Carries 24 litres of disinfectant on top of a robot's mist generator, and is lifted off by hand for rinsing.

Datum: the centre of its underside, x across, z up.

- Seat: a flat land round an opening of 271 × 173 mm, inside a rim 298 × 222 mm and 10 mm high; the tank must drop in easily although its size scatters by 1 %.
- Side guides at x = ±154.5, z = 345 to 350, on slots that let them be set 1.7 mm in or out. Pads at x = ±118, y = ±114.5, z = 166.
- Top at z = 430, with a mouth 220 × 146 mm, corner radius 25, for a sealed lid.
- Welded into the floor from below, flush: a 50 mm pipe at (0, 0), a 42 mm valve boss at (−82, 55) and a 20 mm pipe at (60, −3). The pipes run to the top.
- A handhold on each side, lined later with a 1.4 mm strip.
- Full for weeks without bulging onto its guides.

600 a year.

A deep, closed body with a narrower mouth suits rotational moulding, and polyethylene resists the liquid and welds well. Walls are 6 mm, because a full tank creeps; how far it bulges toward the guides, and how far its floor sags into the seat's opening, is to be tested.

The body is 304 × 228 mm, and with its strips it passes the guides with 1 mm a side. A tank 1 % oversize is 1.5 mm wider a side and would rub, so the guides are then set outward on their slots. Inside, 0.062 m² × 418 mm gives 25.9 litres. Pipes, hand pockets, the stepped foot and the drawn-in top take about 1.6, so the tank holds about 24 litres brimful, to be measured on the first mouldings.

The lowest 11 mm step in by 6.5 mm a side. That foot has 3.5 mm of play in the rim, enough for 1 % of scatter, while the body above covers the rim.

The hand pockets are 90 × 67 mm, with rounded edges. They are 24 mm deep at the bottom and 21 mm at the top edge, where the fingers lift, because the side is drawn in there. The mouth and the three floor holes are routed after moulding. The holes have 0.2 mm of play and a 2.5 mm bevel for the welding rod, so the seams can be pared flush.

The part in build123d (millimetres):

```python
"""Tank. Its underside lies at z = 420 here, not at 0 as in the brief."""

import functools
import math
from build123d import *

ADD = Mode.ADD
CUT = Mode.SUBTRACT
UP = (0, 0, 1)
SIDES = (-1, 1)
SEAM = 0.5
LINE_W = 1.2
DRAFT = 0.7
TANK_W, TANK_D, TANK_R, TANK_CROWN, TANK_WALL, TANK_EDGE = 304, 228, 30, 3, 6, 10
TANK_Z, TANK_SHOULDER, SHOULDER_R, TANK_LINE_Z, TANK_TOP, TANK_TAPER = 420, 431, 6, 780, 850, 9  # taper: degrees, at the top
TANK_ROWS = [(TANK_SHOULDER, 0), (460, 0), (530, 0), (635, 0), (740, 0.3), (820, 4), (TANK_TOP, 8)]  # z, drawn in by
GRIP_W, GRIP_LOW, GRIP_HIGH, GRIP_X, GRIP_R, GRIP_EDGE = 90, 745, 812, 128, 20, 8
STRIP_W = 106
MOUTH_W = 220
MOUTH_D = 146
MOUTH_R = 25
HOUSING_RIM = 3
TANK_PLAY, TANK_FOOT_R = 3.5, 8  # the tank's stepped foot stands in that rim, with room for 1 % of scatter in its size
TANK_STEP = HOUSING_RIM + TANK_PLAY
CHIMNEY_D = 50
VALVE_BOSS_D = 42
WELD_PLAY, WELD_BEVEL = 0.2, 2.5  # of what is welded into the floor, and the groove for the rod under the tank
VALVE_AT = (-82, 55)
WASTE_D = 20
BREATHER_AT = (60, -3)


def boss(at, way, d, length, mode=ADD, place=Location()):
    add(Solid.make_cylinder(d / 2, length, Plane(origin=at, z_dir=way)).moved(place), mode=mode)


def bore(at, way, d, depth, place=Location()):
    boss(at, way, d, depth, CUT, place)


def cone(at, way, d, length, draft=DRAFT):
    """A cone: d across where it starts, and narrower from there on; a negative draft widens it."""
    return Solid.make_cone(d / 2, d / 2 - length * math.tan(math.radians(draft)), length, Plane(origin=at, z_dir=way))


def prism(face, by):
    return Solid.extrude(face, Vector(by))


def outline(corners):
    """A face in the XY plane from its corners (x, y) or (x, y, radius)."""
    radii = [c[2] if len(c) > 2 else 0 for c in corners]
    face = Face(Wire.make_polygon([c[:2] for c in corners]))
    for corner, radius in zip(corners, radii):
        if radius:
            face = face.fillet_2d(radius, [face.vertices().sort_by_distance((*corner[:2], 0))[0]])
    return face if face.normal_at().Z > 0 else -face


def oblong(width, height, radius, at=(0, 0)):
    return outline([(at[0] + s * width / 2, at[1] + t * height / 2, radius) for s, t in ((1, -1), (1, 1), (-1, 1), (-1, -1))])


def level(face, z):
    return face.moved(Pos(0, 0, z))


def skin(faces, ruled=False):
    return Solid.make_loft([f.outer_wire() for f in faces], ruled)


def edges_on(shape, tool):
    """The edges of a shape that lie in the surface of the tool that cut it."""
    surface = tool.shell()
    return [e for e in shape.edges() if surface.distance_to(e.center()) < 0.01]


def generator_plan(z, grow=0):
    """Flat sides, a crowned front and back, and round corners."""
    x, y = TANK_W / 2 + grow, TANK_D / 2 + grow
    with BuildSketch() as sketch:
        with BuildLine():
            for s in SIDES:
                ThreePointArc((s * x, s * (y - TANK_CROWN)), (0, s * y), (-s * x, s * (y - TANK_CROWN)))
                Line((s * x, TANK_CROWN - y), (s * x, y - TANK_CROWN))
        make_face()
        fillet(sketch.vertices(), max(TANK_R + grow, 6))
    return level(sketch.face(), z)


@functools.cache
def tank_loft(grow=0):
    rows = [(TANK_SHOULDER - grow, 0), *TANK_ROWS[1:-1], (TANK_TOP + grow, TANK_ROWS[-1][1] + grow * math.tan(math.radians(TANK_TAPER)))]
    return skin([generator_plan(z, grow - drawn_in) for z, drawn_in in rows])


def grip_pocket(grow=0):
    """The right handle pocket, with its draft."""
    def ring(x, less):
        return oblong(GRIP_W + 2 * (grow - less), GRIP_HIGH - GRIP_LOW + 2 * (grow - less), GRIP_R + grow - less, (0, (GRIP_LOW + GRIP_HIGH) / 2)).moved(Location(Plane.YZ.offset(x)))

    pocket = skin([ring(GRIP_X - grow, 1.5), ring(TANK_W / 2 + 6, 0)], True)
    return pocket.fillet(7 + grow, pocket.edges().group_by(Axis.X)[0])


@functools.cache
def tank_body(wall=0):
    with BuildPart() as body:
        add(tank_loft(-wall))
        fillet(body.edges().group_by(Axis.Z)[-1], TANK_EDGE - wall)
        for pocket in (grip_pocket(wall), grip_pocket(wall).mirror(Plane.YZ)):
            add(pocket, mode=CUT)
            fillet([e for e in edges_on(body.part, pocket) if tank_loft(-wall).shell().distance_to(e.center()) < 0.01], GRIP_EDGE - wall)
        if not wall:
            fillet(body.edges().group_by(Axis.Z)[0], SHOULDER_R)
            for s in SIDES:  # the fine line across front and back
                add(prism(level(oblong(TANK_W + 10, TANK_D / 2, 0, (0, s * (TANK_D / 4 + STRIP_W / 2))), TANK_LINE_Z), (0, 0, LINE_W)) - tank_loft(-SEAM), mode=CUT)
        extrude(generator_plan(TANK_Z + wall, -TANK_STEP - wall), TANK_SHOULDER - TANK_Z, UP)  # stepped foot
        if wall:
            fillet(body.faces().filter_by(Plane.XY).sort_by(Axis.Z)[1].inner_wires()[0].edges(), wall)
        fillet(body.edges().group_by(Axis.Z)[0], TANK_FOOT_R - wall)
    return body.part


TANK_HOLES = [((0, 0), CHIMNEY_D + WELD_PLAY), (VALVE_AT, VALVE_BOSS_D + WELD_PLAY), (BREATHER_AT, WASTE_D + WELD_PLAY)]


def mouth(inward):
    return oblong(MOUTH_W - 2 * inward, MOUTH_D - 2 * inward, MOUTH_R - inward)


def ring(outer, inner, high):
    with BuildPart() as part:
        with BuildSketch():
            Circle(outer / 2)
            Circle(inner / 2, mode=CUT)
        extrude(amount=high)
    return part.part


with BuildPart() as tank:
    add(tank_body())
    add(tank_body(TANK_WALL), mode=CUT)
    extrude(level(mouth(0), TANK_TOP), -TANK_WALL - 1, mode=CUT)
    for at, d in TANK_HOLES:
        bore((*at, TANK_Z), UP, d, TANK_WALL + 1)
        add(cone((*at, TANK_Z), UP, d + 2 * WELD_BEVEL, WELD_BEVEL, 45), mode=CUT)

result = tank.part
```
